On a robot's turning pan spindle stands a neck that holds the tilt gear and the camera head. Design its foot. Positions are from the pan axis and the spindle's top face.

- The spindle has six M4 threads on a 42 mm circle, a 24 mm pilot 3 mm high and a 20 mm cable spout that rises 8 mm.
- The tilt gear's case stands flat on the part, from 15.5 to 58.5 mm right and from 29 mm behind to 61 mm ahead, over one of those six screws. Its four M4 screws come from above, 24.5 and 49.5 mm right, 24 mm behind and 56 mm ahead. There is no room for nuts below.
- Two thin covers enclose the neck. Their inner faces are 70.5 mm ahead, 80.5 mm behind and 62.5 mm to each side, with 1.5 mm inside radii. They are screwed on with M4 screws 45 mm left and right, 20 mm up, front and rear.
- A 2.5 mm hex key enters from the front, 21.5 mm right and 14 mm up, rising 25 degrees.
- About 5 kg rests on it, at up to 7 g; turning torque reaches 8 N m.
- 100 a year.

A floor with two uprights answers all of this: the floor joins spindle and gear case, and the uprights give the covers something to hold. It is one U of 5052 sheet, laser-cut and bent twice.

The thickness is 4 mm because the screws set it. M4 threads tapped straight into the sheet get nearly six turns, so nothing sticks out below. Countersinks of 9.2 mm sink the six spindle screws flush, so the gear case can stand over one of them. At 8 N m each of the six takes about 63 N.

The U measures 150.4 mm over its uprights, 0.3 mm less than the covers at each end, so that coated covers still slide on. At 121.6 mm wide it stays just clear of their inside bend radii. The uprights are 29 mm high, enough for the cover screws.

A 24.2 mm hole centres the floor on the pilot, and a 7 mm hole in the front upright passes the key.

The part in CadQuery (millimetres):

```python
"""Neck base. x is right and y ahead, from the pan axis; z is up from the ground, and the spindle's top face lies at z = 552 (NECK_Z)."""

from math import radians, tan
import cadquery as cq

TILT_AHEAD = 16
TILT_Z = 591
SHEET = 2
THIN = 1.5
CLEAR = {3: 3.4, 4: 4.5, 5: 5.5, 6: 6.6, 8: 8.4}

DECK_Z = 377
CASE_BACK = -22
FOOT_HOLES = [(x, z) for x in (-40, 40) for z in (-13, 12)]
COLLAR_Z = 60
JACK_Z = 15
JACK_SLANT = 25
KEY_HOLE = 7
V25, V50 = (4, 4.7, 6), (5, 5.5, 7)  # V-rings of type A: height of the section, width of the body, fitted width (within 0.8 and 1)
POST_L = 80
FRAME_T = 6
PLATTER_T = V50[2]
PLATTER_PCD = 42
PLATTER_PILOT = 24
POST_SHIM = (5.3, 12, 2)  # a shim under each of the posts that carry the pan gear: bore, outside diameter, and thickness as drawn
FRAME_Z = DECK_Z - SHEET + POST_SHIM[2] + POST_L
NECK_Z, NECK_T = FRAME_Z + FRAME_T - CASE_BACK + COLLAR_Z + PLATTER_T, 4
TILT_SHIFT = 36.5
ARM_X = 75
ARM_T = 10
TILT_SHOULDER = ARM_X - ARM_T / 2
NECK_X = TILT_SHOULDER - V25[2]
NECK_REAR = -82
NECK_FRONT = 72
NECK_SCREW = (45, 572)
NECK_PLAY = 0.3  # between each upright of the base and the covers, for the powder coat and the bends' scatter
NECK_SCREWS = [(s * NECK_SCREW[0], NECK_SCREW[1]) for s in (1, -1)]
FOOT_SCREWS = [(TILT_SHIFT - z, TILT_AHEAD - x) for x, z in FOOT_HOLES]
TILT_KEY_WAY = (TILT_SHIFT - JACK_Z, TILT_Z - (NECK_FRONT - (THIN + NECK_T) / 2 - TILT_AHEAD) * tan(radians(JACK_SLANT)))

rear, front, top = NECK_REAR + THIN + NECK_PLAY, NECK_FRONT - THIN - NECK_PLAY, NECK_SCREW[1] + 9
width = 2 * (NECK_X - 2 * THIN - 0.2)

# The channel, bent at an inside radius of NECK_T
inside = (
    cq.Workplane("XY", origin=(0, rear + NECK_T, NECK_Z + NECK_T))
    .box(width + 2, front - rear - 2 * NECK_T, top - NECK_Z, centered=(True, False, False))
    .edges("|X and <Z")
    .fillet(NECK_T)
)
part = (
    cq.Workplane("XY", origin=(0, rear, NECK_Z))
    .box(width, front - rear, top - NECK_Z, centered=(True, False, False))
    .edges("|X and <Z")
    .fillet(2 * NECK_T)
    .cut(inside)
)

# Holes in the floor, from its upper face
floor = cq.Workplane("XY", origin=(0, 0, NECK_Z + NECK_T))
part = (
    part.copyWorkplane(floor)
    .pushPoints([(0, 0)])
    .hole(PLATTER_PILOT + 0.2)
    .copyWorkplane(floor)
    .polarArray(PLATTER_PCD / 2, 0, 360, 6)
    .cskHole(CLEAR[4], 9.2, 90)
    .copyWorkplane(floor)
    .pushPoints(FOOT_SCREWS)
    .hole(4)
)

# Screw holes through both uprights, and the key's way through the front one
part = (
    part.copyWorkplane(cq.Workplane("XZ", origin=(0, rear, 0)))
    .pushPoints(NECK_SCREWS)
    .hole(4)
    .copyWorkplane(cq.Workplane("XZ", origin=(0, front, 0)))
    .pushPoints([TILT_KEY_WAY])
    .circle(KEY_HOLE / 2)
    .cutBlind(NECK_T)
)

result = part
```
